- Closes a servo's gear train from above and bolts the servo to its tray. Heights are from the servo's underside, x from its middle.
- Joint at 23.2 on a 40 x 20 body. The deck below carries a spigot, 0.8 high, which enters the gear room's mouth with 0.03 play all round and lines up the two cases; it is cut away between x -5 and 10. M2 screws rise 6.2 past the joint at (±17.8, ±7.8); M1.6 threads wait below at (3.5, ±8).
- Tray: face at 27.2, four 4.5 holes on 48 x 10, open outward.
- Bearings with lower faces at 34.85: 6 x 13 x 3.5 at x 10, 4 x 9 x 2.5 at x -11.1. Bush of 8.03 x 2.7 at x -1.5, from 34.75.
- Gears: 17.9 diameter at x 10, to 31.5; 16 at x -1.5, to 34.7; 15.2 at x -11.1, to 25.6.
- The output gear's rib (radius 7.8, 2.4 wide, up to 34.6) must stop 110° each side of +x.
- O-ring 6 x 1 round the 5.99 shaft, above its bearing. Nothing above 40.
- At peak, the mesh between x 10 and -1.5 carries 841 N. The x 10 bearing takes about 400 of it, and its twin in the case below the rest. Dusty use; 3,000 yearly.

The upper seats must line up with those in the case below, so the gear room, seats and joint are milled from below in one holding. Plateau and boss follow from above. The material is 6061-T6, black anodised: it is stiff enough to keep the gears in mesh behind thin walls.

The room clears the 17.9 mm gear by 0.15, which leaves 0.9 mm of wall. Between the two large gears the room narrows into cusps, and the M1.6 screws pass there, next to the 841 N.

The stops are two shoulders that hang from the roof. Their corners are rounded to 1.3 mm for the cutter, and the flat face ends where the rib does.

A 14.8 mm boss covers the top of the 13 mm bearing. Above the bearing, a 7.7 mm gland squeezes the O-ring's 1 mm cord to (7.7 - 5.99) / 2 = 0.855, by about 15 %.

The ears are 2.4 mm thick and span 54 mm. Slots of 3.2 mm open the holes outward.

The part in FreeCAD (millimetres):

```python
"""Top case."""

import math
import FreeCAD as App
import Part
from FreeCAD import Vector

LENGTH, WIDTH, HEIGHT, CORNER_R = 40, 20, 38, 1.5
SEAM_Z, SEAM_BREAK, SHOULDER_Z, SHOULDER_CHAMFER = 23.2, 0.1, 36.4, 0.5
LEAD_IN = 0.3
EDGE_BREAK = 0.15
EAR_Z, EAR_T, EAR_SPAN, EAR_W, EAR_R, EAR_BLEND_R, EAR_ROOT_R = 27.2, 2.4, 54, 18.2, 2, 3, 0.2
EAR_SINK = 0.00015  # the ears' blends run this far into the faces they meet, to cross them cleanly
MOUNT_X, MOUNT_Y, MOUNT_D, MOUNT_SLOT, MOUNT_LIP_R = 24, 5, 4.5, 3.2, 0.4
PLATEAU_X, PLATEAU_Y, PLATEAU_NOSE, PLATEAU_WAIST, PLATEAU_R, PLATEAU_FOOT_R = 18.3, 8.9, 19.1, 7.2, 2.3, 0.5
BEVEL, BEVEL_R = 0.9, 2.6
BEVEL_PATH = [(-19.9, 0), (-18.6, 9.1), (-5, 7.6), (12, 8.8), (18.6, 9.1), (19.9, 0)]
BOSS_D, BOSS_Z, BOSS_CHAMFER = 14.8, 39.4, 0.6
NOTCHES, NOTCH_D, NOTCH_R, NOTCH_Z = 8, 2, 7.7, 38.6
DISC_D, DISC_Z, DISC_R, SHAFT_HOLE_D = 11, 40, 0.3, 6.2
M16_CLEAR = 1.8
M2 = (2, 1.6)  # thread, core
DRILL_PAST = 1.2  # tap drills go this much deeper than the thread
CASE_SCREW_X = 17.8
CASE_SCREW_Y = 7.8
CASE_THREAD_L = 7
CASE_SCREWS = [(i * CASE_SCREW_X, j * CASE_SCREW_Y) for i in (-1, 1) for j in (-1, 1)]
TOP_SCREW_X = 3.5
TOP_SCREW_Y = 8
TOP_SCREW_Z = 36.1
TOP_SCREWS = [(TOP_SCREW_X, j * TOP_SCREW_Y) for j in (-1, 1)]
SCALLOP_D, SPOT_FACE_D = 3.6, 3.2
# Gears: module, teeth
PINION_2, WHEEL_3 = (0.4, 9), (0.4, 39)
PINION_3, OUTPUT_WHEEL = (0.5, 11), (0.5, 35)


def centres(pinion, wheel):
    return pinion[0] * (pinion[1] + wheel[1]) / 2


OUTPUT_X = 10
CENTRE_X = OUTPUT_X - centres(PINION_3, OUTPUT_WHEEL)
SECOND_X = CENTRE_X - centres(PINION_2, WHEEL_3)
OUTPUT, CENTRE, SECOND = ([(x, 0)] for x in (OUTPUT_X, CENTRE_X, SECOND_X))
# Ball bearings: outside, width, outer land
OUTPUT_RACE = (13, 3.5, 11)
SECOND_RACE = (9, 2.5, 7.5)
RACE_FIT, RING_RELIEF = 0.01, 0.1  # the relief keeps a seat's floor off the ring that turns
BUSH_D = 8
BUSH_PROUD = 0.15
UPPER_BUSH_L = 2.7
END_PLAY = 0.05
WHEEL_GAP = 0.2
GEAR_1_Z = SEAM_Z + WHEEL_GAP
PINION_1_L = 2.35
GEAR_3_Z, OUTPUT_W, WHEEL_3_W = GEAR_1_Z + PINION_1_L + END_PLAY, 5.7, 3
WHEEL_3_Z = GEAR_3_Z + OUTPUT_W + WHEEL_GAP
GEAR_3_TOP = WHEEL_3_Z + WHEEL_3_W
UPPER_BUSH_Z = GEAR_3_TOP + END_PLAY
ROOF_Z = GEAR_3_TOP + BUSH_PROUD
GEAR_ROOM_X, GEAR_ROOM_R, OUTPUT_ROOM_R, CUSP_R = -10.75, 8.15, 9.1, 1.3
GLAND_D = 7.7
GLAND_Z = 39.5
TRAVEL = 220
RIB_W = 2.4
STOP_CORNER_R = 1.3
STOP_Z = WHEEL_3_Z + EDGE_BREAK  # at this height the 0.5 blend at the rib's foot stands out by only 0.02


def rounds(places, d, z0, z1):
    """Upright cylinders between two heights."""
    return [Part.makeCylinder(d / 2, abs(z1 - z0), Vector(x, y, min(z0, z1))) for x, y in places]


def lead_ins(places, d, z, way, size=EDGE_BREAK):
    """Cones that chamfer the mouths at height z of holes that run up (way 1) or down (way -1)."""
    r1, r2 = (d / 2 + size, d / 2)[::way]
    return [Part.makeCone(r1, r2, size, Vector(x, y, min(z, z + way * size))) for x, y in places]


def tapped(places, thread, z, way, length):
    """Blind tapped holes."""
    d, core = thread
    return rounds(places, d, z, z + way * length) + rounds(places, core, z, z + way * (length + DRILL_PAST))


def seat(places, race, z, way):
    """A ball bearing's seat with its lead-in and the relief in its floor."""
    outside, width, outer_land = race
    floor = z + way * width
    return (
        rounds(places, outside - RACE_FIT, z, floor)
        + rounds(places, outer_land, floor, floor + way * RING_RELIEF)
        + lead_ins(places, outside - RACE_FIT, z, way, LEAD_IN)
    )


def slab(face, z0, z1):
    """A face, extruded from one height to another."""
    return face.translated(Vector(0, 0, z0)).extrude(Vector(0, 0, z1 - z0))


def block(z):
    """A block wider than the case, up to height z."""
    corner = Vector(-LENGTH / 2 - 1, -WIDTH / 2 - 1, SEAM_Z - 1)
    return Part.makeBox(LENGTH + 2, WIDTH + 2, z - corner.z, corner)


def level(part, z):
    """The edges whose centres lie at height z."""
    return [e for e in part.Edges if abs(e.CenterOfMass.z - z) < 1e-4]


def outline(halves, wholes):
    """A face bounded by lines (two points) and arcs (three); the halves are repeated across the x axis."""
    mirrored = [[Vector(p.x, -p.y, 0) for p in points] for points in halves]
    edges = []
    for points in halves + mirrored + wholes:
        curve = Part.LineSegment(*points) if len(points) == 2 else Part.Arc(*points)
        edges.append(curve.toShape())
    return Part.Face(Part.Wire(Part.sortEdges(edges)[0]))


def toward(centre, r, target):
    """The point of a circle that lies in the direction of the target."""
    return centre + (target - centre).normalize() * r


def short_arc(centre, a, b):
    """Three points of the shorter arc from a to b."""
    return [a, toward(centre, (a - centre).Length, (a + b) * 0.5), b]


def crossing(c1, r1, c2, r2):
    """Where two circles cross, on the left of the way from c1 to c2."""
    way = c2 - c1
    d = way.Length
    along = (d**2 + r1**2 - r2**2) / (2 * d)
    way.normalize()
    return c1 + way * along + Vector(-way.y, way.x, 0) * math.sqrt(r1**2 - along**2)


def rounded_polygon(points, r):
    """A polygon with all its corners rounded."""
    points = [Vector(x, y, 0) for x, y in points]
    arcs = []
    for before, p, after in zip(points[-1:] + points[:-1], points, points[1:] + points[:1]):
        a, b = (before - p).normalize(), (after - p).normalize()
        half = a.getAngle(b) / 2
        reach = r / math.tan(half)
        middle = p + (a + b).normalize() * (r / math.sin(half) - r)
        arcs.append([p + a * reach, middle, p + b * reach])
    edges = []
    for arc, following in zip(arcs, arcs[1:] + arcs[:1]):
        edges.append(Part.Arc(*arc).toShape())
        edges.append(Part.LineSegment(arc[-1], following[0]).toShape())
    return Part.Face(Part.Wire(edges))


def case_outline():
    x, y = LENGTH / 2, WIDTH / 2
    return rounded_polygon([(-x, -y), (x, -y), (x, y), (-x, y)], CORNER_R)


def slotted_ear():
    """The right ear's outline, from inside the case to the open ends of its slots."""
    end, side = EAR_SPAN / 2, EAR_W / 2
    # Blend between the ear's side and the case's corner
    corner = Vector(LENGTH / 2 - CORNER_R, WIDTH / 2 - CORNER_R, 0)
    root_r = CORNER_R - EAR_SINK
    y = side + EAR_BLEND_R
    x = corner.x + math.sqrt((root_r + EAR_BLEND_R) ** 2 - (y - corner.y) ** 2)
    blend = Vector(x, y, 0)
    root = toward(corner, root_r, blend)
    foot = Vector(x, side, 0)
    tip = Vector(end - EAR_R, side - EAR_R, 0)
    tip_a, tip_b = Vector(tip.x, side, 0), Vector(end, tip.y, 0)
    halves = [[corner, root], short_arc(blend, root, foot), [foot, tip_a], short_arc(tip, tip_a, tip_b)]
    # Slot with rounded lips
    mount = Vector(MOUNT_X, MOUNT_Y, 0)
    rise = MOUNT_SLOT / 2 + MOUNT_LIP_R
    neck_x = MOUNT_X + math.sqrt((MOUNT_D / 2 + MOUNT_LIP_R) ** 2 - rise**2)
    mouths, necks = [], []
    for k in (1, -1):
        lip_y, slot_y = MOUNT_Y + k * rise, MOUNT_Y + k * MOUNT_SLOT / 2
        mouth = Vector(end, lip_y, 0)
        outer = Vector(end - MOUNT_LIP_R, slot_y, 0)
        inner = Vector(neck_x, slot_y, 0)
        lip = Vector(neck_x, lip_y, 0)
        neck = toward(mount, MOUNT_D / 2, lip)
        halves += [
            short_arc(Vector(end - MOUNT_LIP_R, lip_y, 0), mouth, outer),
            [outer, inner],
            short_arc(lip, inner, neck),
        ]
        mouths.append(mouth)
        necks.append(neck)
    halves += [[tip_b, mouths[0]], [necks[0], Vector(MOUNT_X - MOUNT_D / 2, MOUNT_Y, 0), necks[1]]]
    wholes = [[p, Vector(p.x, -p.y, 0)] for p in (mouths[1], corner)]
    return outline(halves, wholes)


def ears():
    """Both ears with broken edges, and the blends at their roots."""
    top = EAR_Z + EAR_T
    ear = slab(slotted_ear(), EAR_Z, top)
    outer = [e for e in level(ear, top) if e.CenterOfMass.x > (LENGTH - CORNER_R) / 2]
    ear = ear.makeChamfer(EDGE_BREAK, outer)
    x, y, r = LENGTH / 2, WIDTH / 2 - CORNER_R, EAR_ROOT_R
    root = Part.makeBox(2 * r, 2 * y, 2 * r, Vector(x - r, -y, top - r))
    axis = Vector(x + r - EAR_SINK, -y, top + r - EAR_SINK)
    root = root.cut(Part.makeCylinder(r, 2 * y, axis, Vector(0, 1, 0)))
    ear = ear.fuse(root).removeSplitter()
    return [ear, ear.mirror(Vector(0, 0, 0), Vector(1, 0, 0))]


def plateau_outline():
    hollow, bulge = PLATEAU_Y - PLATEAU_WAIST, PLATEAU_NOSE - PLATEAU_X
    side_r = (PLATEAU_X**2 + hollow**2) / (2 * hollow)
    nose_r = (PLATEAU_Y**2 + bulge**2) / (2 * bulge)
    side = Vector(0, PLATEAU_WAIST + side_r, 0)
    nose = Vector(PLATEAU_NOSE - nose_r, 0, 0)
    corner = crossing(side, side_r + PLATEAU_R, nose, nose_r - PLATEAU_R)
    a, b = toward(side, side_r, corner), toward(nose, nose_r, corner)
    blend = short_arc(corner, a, b)
    halves = [
        [Vector(-a.x, a.y, 0), Vector(0, PLATEAU_WAIST, 0), a],
        blend,
        [Vector(-p.x, p.y, 0) for p in blend],
    ]
    wholes = [[Vector(k * b.x, b.y, 0), Vector(k * PLATEAU_NOSE, 0, 0), Vector(k * b.x, -b.y, 0)] for k in (-1, 1)]
    return outline(halves, wholes)


def bevel_outline():
    return rounded_polygon([(x, -y) for x, y in BEVEL_PATH] + BEVEL_PATH[-2:0:-1], BEVEL_R)


def plateau():
    """The top case's body with the plateau on it, blended at its foot."""
    raised = slab(plateau_outline(), SHOULDER_Z, HEIGHT)

    foot_z = SHOULDER_Z + PLATEAU_FOOT_R
    envelope = slab(case_outline(), SEAM_Z, foot_z)
    envelope = envelope.makeChamfer(SHOULDER_CHAMFER + PLATEAU_FOOT_R, level(envelope, foot_z))
    envelope = envelope.fuse(raised).removeSplitter()

    bevel = slab(bevel_outline(), SHOULDER_Z, HEIGHT)
    bevel = bevel.makeChamfer(BEVEL, level(bevel, HEIGHT))
    bevel = bevel.fuse(block(foot_z)).removeSplitter()

    body = block(SHOULDER_Z).fuse(raised).removeSplitter()
    feet = [
        e
        for e in level(body, SHOULDER_Z)
        if abs(e.CenterOfMass.x) < LENGTH / 2 and abs(e.CenterOfMass.y) < WIDTH / 2
    ]
    body = body.makeFillet(PLATEAU_FOOT_R, feet)
    return body.common(envelope).common(bevel).removeSplitter()


def boss():
    """Notched boss and disc round the output."""
    body = rounds(OUTPUT, BOSS_D, HEIGHT, BOSS_Z)[0]
    body = body.makeChamfer(BOSS_CHAMFER, level(body, BOSS_Z))
    for i in range(NOTCHES):
        turn = 2 * math.pi * i / NOTCHES
        place = (OUTPUT_X + NOTCH_R * math.cos(turn), NOTCH_R * math.sin(turn))
        body = body.cut(rounds([place], NOTCH_D, NOTCH_Z, BOSS_Z)[0])
    disc = rounds(OUTPUT, DISC_D, BOSS_Z, DISC_Z)[0]
    disc = disc.makeFillet(DISC_R, level(disc, DISC_Z))
    return body.fuse(disc)


def oblong(x0, x1, r):
    """Round at both ends, about two places on the centre line."""
    a, b = Vector(x0, r, 0), Vector(x1, r, 0)
    ends = [
        [a, Vector(x0 - r, 0, 0), Vector(x0, -r, 0)],
        [b, Vector(x1 + r, 0, 0), Vector(x1, -r, 0)],
    ]
    return outline([[a, b]], ends)


def gear_room():
    """The top case's mouth; the cusps carry the top screws."""
    centre, output = Vector(CENTRE_X, 0, 0), Vector(OUTPUT_X, 0, 0)
    cusp = crossing(centre, GEAR_ROOM_R + CUSP_R, output, OUTPUT_ROOM_R + CUSP_R)
    a, b = toward(centre, GEAR_ROOM_R, cusp), toward(output, OUTPUT_ROOM_R, cusp)
    start, end = Vector(GEAR_ROOM_X, GEAR_ROOM_R, 0), Vector(CENTRE_X, GEAR_ROOM_R, 0)
    halves = [[start, end], short_arc(centre, end, a), short_arc(cusp, a, b)]
    wholes = [
        [start, Vector(GEAR_ROOM_X - GEAR_ROOM_R, 0, 0), Vector(start.x, -start.y, 0)],
        [b, Vector(OUTPUT_X + OUTPUT_ROOM_R, 0, 0), Vector(b.x, -b.y, 0)],
    ]
    return outline(halves, wholes)


def rib_room():
    """Where the output gear's rib sweeps; its two straight sides are the stops."""
    turn = math.radians(TRAVEL / 2)
    apex = Vector(OUTPUT_X - RIB_W / 2 / math.sin(turn), 0, 0)
    output = Vector(OUTPUT_X, 0, 0)
    along = Vector(math.cos(turn), math.sin(turn), 0)
    inward = Vector(math.sin(turn), -math.cos(turn), 0)
    offset = STOP_CORNER_R - RIB_W / 2
    corner = output + inward * offset + along * math.sqrt((OUTPUT_ROOM_R - STOP_CORNER_R) ** 2 - offset**2)
    a, b = corner - inward * STOP_CORNER_R, toward(output, OUTPUT_ROOM_R, corner)
    return outline(
        [[apex, a], short_arc(corner, a, b)],
        [[b, Vector(OUTPUT_X + OUTPUT_ROOM_R, 0, 0), Vector(b.x, -b.y, 0)]],
    )


body = plateau()
body = body.makeChamfer(SEAM_BREAK, level(body, SEAM_Z))
for part in ears() + [boss()]:
    body = body.fuse(part).removeSplitter()

# Screws
cuts = rounds(TOP_SCREWS, SCALLOP_D, SHOULDER_Z, HEIGHT)
cuts += lead_ins(TOP_SCREWS, SCALLOP_D, HEIGHT, -1)
cuts += rounds(TOP_SCREWS, SPOT_FACE_D, TOP_SCREW_Z, SHOULDER_Z)
cuts += rounds(TOP_SCREWS, M16_CLEAR, SEAM_Z, SHOULDER_Z)
cuts += tapped(CASE_SCREWS, M2, SEAM_Z, 1, CASE_THREAD_L)
# Gear room; the two stops hang from its roof
cuts.append(slab(gear_room(), SEAM_Z, STOP_Z))
cuts.append(slab(oblong(GEAR_ROOM_X, CENTRE_X, GEAR_ROOM_R), STOP_Z, ROOF_Z))
cuts.append(slab(rib_room(), STOP_Z, ROOF_Z))
cuts += rounds(OUTPUT, OUTPUT_RACE[0] + 2 * LEAD_IN, STOP_Z, ROOF_Z)
# Seats of the bearings, the O-ring and the bush
cuts += seat(OUTPUT, OUTPUT_RACE, ROOF_Z, 1)
cuts += rounds(OUTPUT, GLAND_D, ROOF_Z, GLAND_Z)
cuts += lead_ins(OUTPUT, GLAND_D, ROOF_Z + OUTPUT_RACE[1] + RING_RELIEF, 1)
cuts += rounds(OUTPUT, SHAFT_HOLE_D, GLAND_Z, DISC_Z)
cuts += seat(SECOND, SECOND_RACE, ROOF_Z, 1)
cuts += rounds(CENTRE, BUSH_D, ROOF_Z, UPPER_BUSH_Z + UPPER_BUSH_L)
cuts += lead_ins(CENTRE, BUSH_D, ROOF_Z, 1)
for tool in cuts:
    body = body.cut(tool)

result = body.removeSplitter()
Part.show(result)
```
